In a camera head, a servo turns a hub that would otherwise load the servo's own small bearings. This part holds a ball bearing round that hub. Heights are from the tops of the two frame sides that it is screwed to.

- Frame sides: four M3 threads in a 27 mm square, centred on the hub.
- Bearing: 12.7 x 19.05 x 3.97 mm, pressed on the hub. The hub is drawn down onto the servo, which puts the bearing at heights 1.33 to 5.30 mm. This part must not push it up or down.
- The hub's 25 mm flange turns at height 6 mm.
- Loads: 0.4 kg of head, offset by about 45 mm, and knocks.
- Dust and damp.
- 120 a year, as light as is practical.

The servo and its screw decide the bearing's height, so a seat that also stopped it axially would strain the servo. I make the seat 3.97 mm deep in a 5 mm boss. Its floor lies at 1.03 mm, 0.3 mm below the bearing. The bore is 19.07 mm, so the ring slides to its place and is then bonded there.

The static moment, 0.4 x 9.81 x 0.045 = 0.18 N m, is small. Milled 6061 carries it with little metal: a 25 mm boss with a 3 mm wall round the seat, and four diagonal arms 6 mm wide and 3 mm thick. Each arm ends in a square lug with a 3.4 mm hole.

The 5 mm boss stops 1 mm under the turning flange. A 17 mm hole through the floor clears the hub and the bearing's inner ring. The seat is finished with a boring head and has a 0.3 mm lead-in.

The model, in CadQuery:

```python
"""Bearing plate."""

import math
import cadquery as cq

M3 = 3
M4 = 4
M5 = 5
CLEAR = {M3: 3.4, M4: 4.5, M5: 5.5}
RING_SLIP = 0.02  # play of the ball bearings' outer rings in their seats
CUTTER_R = 1.7  # hollow corners of milled outlines
LUG_PITCH = 27
LUG = 6
LUGS = [(i * LUG_PITCH / 2, j * LUG_PITCH / 2) for i in (-1, 1) for j in (-1, 1)]
RING_D = 25
HEAD_SEAT_D, HEAD_SEAT_L = 19.05, 3.97  # R1212
TOP_LUG_T = 3
TOP_T = 5
TOP_BORE = 17


def is_hollow_corner(edge):
    """Whether an upright edge is where an arm meets the ring or a lug."""
    x, y = abs(edge.Center().x), abs(edge.Center().y)
    return min(x, y) > LUG / 2 and max(x, y) < (LUG_PITCH + LUG) / 2 - 1


plate = (
    cq.Workplane("XY")
    .circle(RING_D / 2)
    .extrude(TOP_LUG_T)
    .pushPoints(LUGS)
    .rect(LUG, LUG)
    .extrude(TOP_LUG_T)
)
for turn in (45, -45):
    arm = cq.Workplane("XY").rect(LUG_PITCH * math.sqrt(2), LUG).extrude(TOP_LUG_T)
    plate = plate.union(arm.rotate((0, 0, 0), (0, 0, 1), turn))
plate = plate.edges("|Z").filter(is_hollow_corner).fillet(CUTTER_R)

plate = (
    plate.union(cq.Workplane("XY").circle(RING_D / 2).extrude(TOP_T))
    .faces(">Z")
    .workplane(origin=(0, 0, 0))
    .cboreHole(TOP_BORE, HEAD_SEAT_D + RING_SLIP, HEAD_SEAT_L)
)
plate = plate.faces(">Z").edges(cq.selectors.RadiusNthSelector(0)).chamfer(0.3)
plate = (
    plate.faces(">Z")
    .workplane(origin=(0, 0, 0))
    .pushPoints(LUGS)
    .hole(CLEAR[M3])
)

result = plate
```
